A solenoid's plunger lifts this part, and it swings the three prongs of a claw. Datum: the level of the prong pivots, on the centre line.

- Prongs: 3 mm thick, with round ends of R4, hinged 20 mm out at 120°. They swing from 32° above level to 20° below.
- Pins: Ø4 with a Ø5.5 head. The screw on the far end has a Ø4.7 head and needs a seat 7.2 mm from the pin head's face.
- Plunger: a Ø8.95 pilot enters 3 mm from above, with an M5 thread in it. The screw is M5 × 16, head Ø8.5 × 5, with a washer Ø8.8 × 1.6. It should not stick out below.
- A disc rests on top, 8 mm above the datum. Its rim is Ø50, with notches 6 mm wide and bottoms no further out than 23 mm. It lifts 0.5 mm and must otherwise not turn.
- Load per pivot: 13 N steady, about 80 N estimated in a shock.
- 3,000 a year.

Three forks on a central boss, worked from the top, from below and from the sides, suit milling from 6061 plate; the forks are slit and reamed on an indexer.

**Forks.** Each is 8.6 mm wide with a 3.3 mm slot, which gives the prong 0.3 mm of side play. The slot starts 15 mm from the axis, 1 mm clear of the prong's round end. The forks end 25 mm out. A 5 mm counterbore on one side sets the screw's seat 7.2 mm from the other face.

**Middle.** The body is 16 mm high. A 9 mm hole centres the plunger, and a 10 mm recess, 7 mm deep, hides washer and screw head below. Between them 6 mm of metal is clamped, so the screw reaches 8.4 mm into the plunger. Hollow flanks of R28 save weight and still leave about 4 mm round the recess.

**Keys.** The fork ends stand 0.3 mm up, 5.4 mm wide and from 23.7 mm outward. They enter any notch of the disc, and a 0.5 mm lift clears them.

The model, in build123d:

```python
"""Hub. Its underside is at z = 0, 8 mm below the datum."""

import math
from build123d import *

PRONG_ANGLES = (90, 210, 330)
HUB_PIVOT_R = 20
PIVOT_D = 4.1
PIN_GRIP = 7.2
SMALL_SEAT_D = 5
FORK_GAP = 3.3
BREAK = 0.3
HUB_H, HUB_R, HUB_W, HUB_FLANK, HUB_CORNER, HUB_SLOT_R = 16, 25, 8.6, 28, 1, 15
PILOT_D = 9
KEY_R, KEY_W, KEY_H = 23.7, 5.4, 0.3  # each fork's end stands up into a notch and locks the disc
HUB_PILOT_H = 3
BOLT_CLEAR = 5.5
BOLT_SEAT_D = 10
BOLT_SEAT_H = 7
LUG_ANGLES = [angle - PRONG_ANGLES[0] for angle in PRONG_ANGLES]  # of the forks, from the first
LOW = (Align.CENTER, Align.CENTER, Align.MIN)


def polar(r, angle, z=0):
    return r * math.cos(math.radians(angle)), r * math.sin(math.radians(angle)), z


def half_section(points):
    """The outline of a round piece, from (radius, height) corners."""
    with BuildSketch(Plane.XZ) as section:
        with BuildLine():
            Polyline(*points, close=True)
        make_face()
    return section.sketch


def hub_outline():
    with BuildSketch() as outline:
        with PolarLocations(HUB_R / 2, len(PRONG_ANGLES)):
            Rectangle(HUB_R, HUB_W)
        fillet([v for v in outline.vertices() if math.hypot(v.X, v.Y) < HUB_W], HUB_FLANK)
        fillet([v for v in outline.vertices() if math.hypot(v.X, v.Y) > HUB_R], HUB_CORNER)
    return outline.sketch


with BuildPart() as hub:
    extrude(hub_outline(), HUB_H)
    with BuildSketch(Plane.XY.offset(HUB_H)):
        with PolarLocations(HUB_R / 2, len(PRONG_ANGLES)):
            Rectangle(HUB_R, KEY_W)
        Circle(KEY_R, mode=Mode.SUBTRACT)
    extrude(amount=KEY_H)
    with BuildSketch():
        with PolarLocations(HUB_SLOT_R, len(PRONG_ANGLES)):
            Rectangle(HUB_R, FORK_GAP, align=(Align.MIN, Align.CENTER))
    extrude(amount=HUB_H + KEY_H, mode=Mode.SUBTRACT)
    pilot, seat, clear = PILOT_D / 2, BOLT_SEAT_D / 2, BOLT_CLEAR / 2
    revolve(half_section([(0, 0), (seat, 0), (seat, BOLT_SEAT_H), (clear, BOLT_SEAT_H), (clear, HUB_H - HUB_PILOT_H), (pilot, HUB_H - HUB_PILOT_H),
                          (pilot, HUB_H - BREAK), (pilot + BREAK, HUB_H), (0, HUB_H)]), Axis.Z, mode=Mode.SUBTRACT)
    for angle in LUG_ANGLES:
        with Locations(Plane(polar(HUB_PIVOT_R, angle, HUB_H / 2), z_dir=polar(1, angle + 90))):
            Cylinder(PIVOT_D / 2, 2 * HUB_W, mode=Mode.SUBTRACT)
            with Locations((0, 0, PIN_GRIP - HUB_W / 2)):
                Cylinder(SMALL_SEAT_D / 2, HUB_W, align=LOW, mode=Mode.SUBTRACT)

result = hub.part
```
